Three motor wires cross an open gap at the tail of a drone, just ahead of the propeller, and their plug connectors must not shake or touch one another. The connectors are 5 mm across and 25 mm long; they lie fore and aft, 6.5 mm apart, 9 mm above two flat rails with a 37 mm gap between them. The part is held by M3 screws in the rails, 23.7 mm each side of the centreline, and foam walls stand 28 mm each side of it; the motor's bracket begins 5 mm behind these screws, and a thin sensor lead must pass above the connectors. They carry 34 A for a few seconds, in rain and vibration, on 200 aircraft a year.

The guide bridges the gap between the rails and holds the connectors apart. Nylon insulates, and powder printing forms hoop, cradle and feet in one piece.

- A bar 3 mm high spans the gap, with a block in its middle that rises to the connectors' centre line. Three half-round troughs of 5.1 mm hold them at their 6.5 mm pitch, so the sleeves do not rub. They are slid in through the hoop from behind and glued.
- A hoop of 39 x 23 mm with a 4 mm rim surrounds them. It keeps wires and sensor lead together, away from the propeller.
- Hoop and cradle are only 5 mm long, because the connectors need support at one place and air elsewhere.
- The feet are 3 mm thick and 8 mm long. They end 1 mm short of the motor's bracket.

The model, in CadQuery:

```python
"""Wire guide. A hoop on two feet, with a cradle for the three phase connectors."""

import cadquery as cq

CHORD_Z = 44  # the rails' top; like GUIDE_Z and BULLET_Z a height in the aircraft, while the part stands on z = 0
RAIL_X = 18.5
BRACKET_HALF = 27.5
FOOT_T = 3
RAIL_SCREW_X = 23.7
GUIDE_SIZE, GUIDE_Z, GUIDE_RIM, GUIDE_T = (39, 23), 55.5, 4, 5
BULLET_D = 5
BULLET_PITCH = 6.5
BULLET_Z = 53

BULLETS_X = [k * BULLET_PITCH for k in (-1, 0, 1)]
UPRIGHT = (True, True, False)

centre = GUIDE_Z - CHORD_Z

# the hoop, cut flat where it sits on the base
hoop = (
    cq.Workplane("XZ", origin=(0, 0, centre))
    .ellipse(GUIDE_SIZE[0] / 2, GUIDE_SIZE[1] / 2)
    .ellipse(GUIDE_SIZE[0] / 2 - GUIDE_RIM, GUIDE_SIZE[1] / 2 - GUIDE_RIM)
    .extrude(GUIDE_T / 2, both=True)
    .cut(cq.Workplane().box(2 * RAIL_X, 2 * GUIDE_T, 2 * FOOT_T))
)

base = cq.Workplane().box(2 * RAIL_X, GUIDE_T, FOOT_T, centered=UPRIGHT)
cradle = cq.Workplane().box(3 * BULLET_PITCH + 1.5, GUIDE_T, BULLET_Z - CHORD_Z, centered=UPRIGHT)
bullets = (
    cq.Workplane("XZ")
    .pushPoints([(x, BULLET_Z - CHORD_Z) for x in BULLETS_X])
    .circle(BULLET_D / 2 + 0.05)
    .extrude(GUIDE_T, both=True)
)

foot = (
    cq.Workplane(origin=(RAIL_X - 5, 0, 0))
    .box(BRACKET_HALF - (RAIL_X - 5), 8, FOOT_T, centered=(False, True, False))
    .edges("|Z")
    .fillet(2)
    .faces(">Z")
    .workplane(origin=(RAIL_SCREW_X, 0, 0))
    .hole(3.4)
)

guide = base.union(cradle).union(hoop).cut(bullets)
result = guide.union(foot).union(foot.mirror("YZ"))
```
